A coreless motor's 1.5 mm shaft, with a flat 0.55 mm from its axis over the last 2.2 mm, must drive a plastic wheel of 43 teeth, module 0.3, shifted −0.4, at 7.95 mm centres and 4.3:1. The wheel's 1.2 mm face starts 0.9 mm above the lower end of the flat, a fixed hood leaves a 5 mm round space whose roof is 0.2 mm beyond the shaft's end, and the motor's small bearings must not be loaded along the shaft during fitting. It runs at up to 19,000 rpm and 5.7 mN m, in 20,000 servos a year.

Since no pressing is allowed, the pinion slides on and is bonded. Its bore copies the flatted shaft with 0.01 mm a side for the adhesive. The flat carries the torque, so the bond only has to keep the pinion in place, and the end of the flat sets its height.

A 4.3:1 ratio to 43 teeth means 10 teeth. Shifted +0.4, they are practically free of undercut and the root grows to 2.49 mm, leaving nearly 0.5 mm of wall round the bore. The tips measure 3.84 mm and turn freely in the 5 mm space.

I make it 2.2 mm long, the whole length of the flat. That gives the most bonded surface and covers the wheel's face with something to spare at each end.

Brass is enough for a 3.8 N tooth force against plastic. It turns, broaches and hobs quickly at this size.

The part in CadQuery (millimetres):

```python
"""Motor pinion."""

from math import acos, cos, pi, radians, sin, sqrt, tan
import cadquery as cq


class Gear:
    def __init__(self, module, teeth, shift, thin):
        self.module = module
        self.teeth = teeth
        self.shift = shift
        self.thin = thin

    @property
    def pitch_d(self):
        return self.module * self.teeth

    @property
    def tip_d(self):
        return self.pitch_d + 2 * self.module * (1 + self.shift)

    @property
    def root_d(self):
        return self.pitch_d - 2 * self.module * (1.25 - self.shift)


motor_pinion = Gear(0.3, 10, 0.4, 0.02)
pressure_angle = 20  # degrees
motor_pinion_l = 2.2
motor_shaft_d = 1.5
motor_flat = 0.55
bond_gap = 0.02


def flatted(d, flat):
    """A round with one flat, which lies at x = flat."""
    half = sqrt((d / 2) ** 2 - flat**2)
    return (
        cq.Workplane("XY")
        .moveTo(flat, -half)
        .lineTo(flat, half)
        .threePointArc((-d / 2, 0), (flat, -half))
        .close()
    )


def toothed(gear):
    """Involute teeth, one of them on +x."""
    alpha, tip, root = radians(pressure_angle), gear.tip_d / 2, gear.root_d / 2
    base = gear.pitch_d / 2 * cos(alpha)
    thickness = gear.module * (pi / 2 + 2 * gear.shift * tan(alpha)) - gear.thin
    pitch = 2 * pi / gear.teeth

    def polar(r, angle):
        return r * cos(angle), r * sin(angle)

    def flank(r, side, k):
        roll = acos(min(base / r, 1))
        angle = side * (thickness / gear.pitch_d + tan(alpha) - alpha - tan(roll) + roll)
        return polar(r, angle + k * pitch)

    start = max(base, root)
    middle = (start + tip) / 2
    rim = cq.Workplane("XY").moveTo(*flank(root, -1, 0))
    for k in range(gear.teeth):
        if start > root:
            rim = rim.lineTo(*flank(start, -1, k))
        rim = (
            rim.threePointArc(flank(middle, -1, k), flank(tip, -1, k))
            .threePointArc(polar(tip, k * pitch), flank(tip, 1, k))
            .threePointArc(flank(middle, 1, k), flank(start, 1, k))
        )
        if start > root:
            rim = rim.lineTo(*flank(root, 1, k))
        rim = rim.threePointArc(polar(root, (k + 0.5) * pitch), flank(root, -1, k + 1))
    return rim.close()


def motor_pinion_bore():
    return flatted(motor_shaft_d + bond_gap, motor_flat + bond_gap / 2)


result = (
    toothed(motor_pinion)
    .extrude(motor_pinion_l)
    .cut(motor_pinion_bore().extrude(motor_pinion_l))
)
```
